One shaft carries the vane, the stop lever and the customer's load in a pneumatic rotary drive. Take the front face of the front bearing as zero, rearward positive. Two bearings of 15 mm bore and 5 mm width start at 0 and 41 mm; the front inner ring is 17.9 mm across. A vane hub sits from 8.7 to 33.3 mm, and a lever from 46 to 61 mm, held by a 15 x 1 circlip. Both must go on in only one position, in line with the key. The output end is 12 g7, 30 mm long, with a DIN 6885 A 4x4x25 key and an M4 end thread. It carries 8.3 N m, 120 N across its middle and 50 N along it; air pushes the vane sideways with 960 N. An 8 mm hexagon key must turn the shaft from the rear. Damp air reaches it, and 4,000 a year are wanted.

Torque is modest: 8.3 N m on 12 mm gives 25 MPa in torsion, and 120 N at 15 mm adds 11 MPa of bending at the collar. Between the bearings, 960 N bends it with 7 N m, about 30 MPa. Stiff seats and hard-wearing edges matter more, so I turn quenched and tempered 42CrMo4, grind the fits and nickel-plate it all over. 

A collar of 20 mm ends in a 17.8 mm shoulder, which touches only the front inner ring. The front seat is a press fit. Behind it the diameter drops slightly, so the front bearing slides up to its seat and the rear one slips on; the vane, with a tighter bore, is pressed on.

Eight grooves, 2.5 mm wide, run from the rear end to the vane. They drive vane and lever and leave the lands between them as bearing surface. The land in line with the keyway is cut down to 7.1 mm from the axis, which allows one position only.

The rear socket is 8.05 mm across flats and 10 mm deep.

The part in build123d (millimetres):

```python
"""Shaft. z runs rearward along the axis; z = 0 lies 18.5 mm behind the front face of the front bearing."""

from math import radians, tan
from build123d import *

TAP_DRILL = {4: 3.3, 5: 4.2, 6: 5.0, 10: 9.0}
DRILL_POINT = 140
EDGE = 0.5
TIGHT = 0.02
SOCKET_PLAY = 0.05  # a hexagon socket over its key, as in ISO 4762
FLANGE_T = 14.5
SPIGOT_H = 4
FLANGE_DEPTH = 10
BEARING_ID = 15
SHAFT_END_Z, SHAFT_EDGE, NICKEL = 45.5, 0.9, 0.005  # the fits are ground under by the plating
JOURNAL_D, PRESS_SEAT_D, PRESS_SEAT_L = BEARING_ID - 0.01 - 2 * NICKEL, BEARING_ID + 0.01 - 2 * NICKEL, 5.5  # plated g6, and m5 under the front bearing
SPLINES, SPLINE_W, SPLINE_ROOT, SPLINE_PHASE = 8, 2.5, 6.65, 22.5
MASTER_R, MASTER_W = 7.1, 4  # the land in line with the keyway is cut down, so that vane and lever go on in one position only
SPLINE_START_Z = -FLANGE_DEPTH - 0.5
SOCKET_AF, SOCKET_H, SOCKET_DRILL, SOCKET_DRILLED, SOCKET_SINK = 8 + SOCKET_PLAY, 10, 8.1, 13, 9.4  # for an ISO 2936 key
CLIP_GROOVE_D, CLIP_GROOVE_W = 14.3, 1.1  # DIN 471, 15 x 1
SHOULDER_D, SHOULDER_H, COLLAR_D, COLLAR_H = 17.8, 0.5, 20, 4
OUTPUT_D, OUTPUT_L = 11.99 - 2 * NICKEL, 30  # output end, plated 12 g7
KEY_W, KEY_L, KEYWAY_H = 4, 25, 2.5  # DIN 6885 A
END_M, END_THREAD, END_DRILLED, END_SINK = 4, 10, 13, 5
SHOULDER_Z = -FLANGE_T - SPIGOT_H
COLLAR_Z = SHOULDER_Z - SHOULDER_H - COLLAR_H
OUTPUT_Z = COLLAR_Z - OUTPUT_L
KEY_Z = COLLAR_Z - OUTPUT_L / 2
LEVER_Z = 30
LEVER_T = 12.5
CLIP_Z = LEVER_Z + LEVER_T


def point_length(d, angle=DRILL_POINT):
    return d / 2 / tan(radians(angle / 2))


def hole_tool(*steps, sink=0, pointed=True):
    """The room of a stepped hole below z = 0. steps: (diameter, depth) from the mouth down; sink: diameter of its 90 degree chamfer."""
    mouth = steps[0][0]
    outline = [(0, 0), (max(sink, mouth) / 2, 0)] + ([(mouth / 2, (mouth - sink) / 2)] if sink else [])
    for (d, depth), (next_d, _) in zip(steps, [*steps[1:], (0, 0)]):
        drop = point_length(d - next_d) if pointed and (d, depth) == steps[-1] else 0
        outline += [(d / 2, -depth), (next_d / 2, -depth - drop)]
    with BuildPart() as tool:
        with BuildSketch(Plane.XZ):
            Polygon(*outline, align=None)
        revolve(axis=Axis.Z)
    return tool.part


socket_hole = hole_tool((SOCKET_DRILL, SOCKET_DRILLED), sink=SOCKET_SINK)
end_hole = hole_tool((END_M, END_THREAD), (TAP_DRILL[END_M], END_DRILLED), sink=END_SINK)
r, collar_top, seat_end = JOURNAL_D / 2, SHOULDER_Z - SHOULDER_H, SHOULDER_Z + PRESS_SEAT_L
with BuildPart() as shaft:
    with BuildSketch(Plane.XZ) as section:
        Polygon((0, OUTPUT_Z), (OUTPUT_D / 2, OUTPUT_Z), (OUTPUT_D / 2, COLLAR_Z), (COLLAR_D / 2, COLLAR_Z), (COLLAR_D / 2, collar_top), (SHOULDER_D / 2, collar_top),
                (SHOULDER_D / 2, SHOULDER_Z), (PRESS_SEAT_D / 2, SHOULDER_Z), (PRESS_SEAT_D / 2, seat_end), (r, seat_end + EDGE), (r, SHAFT_END_Z), (0, SHAFT_END_Z), align=None)
        for corner, size in (((OUTPUT_D / 2, OUTPUT_Z), EDGE), ((COLLAR_D / 2, COLLAR_Z), EDGE), ((r, SHAFT_END_Z), SHAFT_EDGE)):
            chamfer(section.vertices().sort_by_distance(corner)[0], size)
        with Locations((CLIP_GROOVE_D / 2, CLIP_Z)):
            Rectangle(r, CLIP_GROOVE_W, align=Align.MIN, mode=Mode.SUBTRACT)
    revolve(axis=Axis.Z)
    with BuildSketch(*[Plane.YZ.rotated((0, 0, SPLINE_PHASE + 360 / SPLINES * k)).offset(SPLINE_ROOT) for k in range(SPLINES)]):
        SlotCenterPoint((0, SHAFT_END_Z), (0, SPLINE_START_Z), SPLINE_W)
    extrude(amount=r, mode=Mode.SUBTRACT)
    with BuildSketch(Plane.XZ.offset(MASTER_R)):
        SlotCenterPoint((0, SHAFT_END_Z), (0, SPLINE_START_Z), MASTER_W)
    extrude(amount=r, mode=Mode.SUBTRACT)
    with BuildSketch(Plane.XZ.offset(OUTPUT_D / 2)):
        with Locations((0, KEY_Z)):
            SlotOverall(KEY_L, KEY_W - TIGHT, rotation=90)
    extrude(amount=-KEYWAY_H, mode=Mode.SUBTRACT)
    with Locations((0, 0, SHAFT_END_Z)):
        add(socket_hole, mode=Mode.SUBTRACT)
    with BuildSketch(Plane.XY.offset(SHAFT_END_Z)):
        RegularPolygon(SOCKET_AF / 2, 6, major_radius=False)
    extrude(amount=-SOCKET_H, mode=Mode.SUBTRACT)
    with Locations(Location((0, 0, OUTPUT_Z), (180, 0, 0))):
        add(end_hole, mode=Mode.SUBTRACT)

result = shaft.part
```
